Two small lamps light a toy's face from behind. They shine out through brows, eyes and a mouth cut in a black mask, and without help they show as two bright dots. Please design what spreads the light.

It lies flat between the flange of the mask and that of the white cup behind it. Both flanges are rounded ovals, 62.2 by 47 mm. Two 3 mm pegs on the mask, 25.5 mm to either side of the centre, pass through to the cup and are cemented there. The lamps stand 9 mm to either side of the centre, on a board 9.6 mm behind your piece. The flanges can be spaced up to 1 mm apart.

It stays indoors and carries no load. 200,000 a year.

A flat, unloaded piece this thin is better cut from film than moulded. I take white PET film, 0.5 mm thick: it scatters the light and is still stiff enough to lie flat across the cup.

The outline is the same 62.2 by 47 mm oval as the flanges. The film is held all round its edge, and no light leaks past it.

Two 3.4 mm holes drop over the pegs with 0.4 mm of play, so the film needs no cement and cannot buckle between them. The piece is the same from either side and either way up, so it cannot be put in wrongly.

One stroke of a steel-rule die cuts outline and holes.

The model, in CadQuery:

```python
"""Diffuser. A white film behind the mask."""

import math
import cadquery as cq

FACE_W = 29.6
FACE_H = 22
FACE_FULL = 2.5
WINDOW_LAP = 1.5
DIFFUSER_T = 0.5
MASK_PEG_X = 25.5
MASK_PEG_D = 3


def hoop(right, left, high, full, count=24):
    """A closed oval, beginning at its bottom; full(cos, sin) says how square it is there."""
    points = []
    for k in range(count):
        c, s = math.sin(k * math.tau / count), -math.cos(k * math.tau / count)
        r = (abs(c) ** full(c, s) + abs(s) ** full(c, s)) ** (-1 / full(c, s))
        points.append((r * c * (right if c > 0 else left), r * s * high))
    return cq.Workplane("XY").spline(
        points, periodic=True, parameters=list(range(count + 1)), makeWire=True
    )


film = (
    hoop(FACE_W + WINDOW_LAP, FACE_W + WINDOW_LAP, FACE_H + WINDOW_LAP, lambda c, s: FACE_FULL, 32)
    .pushPoints([(-MASK_PEG_X, 0), (MASK_PEG_X, 0)])
    .circle(MASK_PEG_D / 2 + 0.2)
    .extrude(DIFFUSER_T)
)

result = film
```
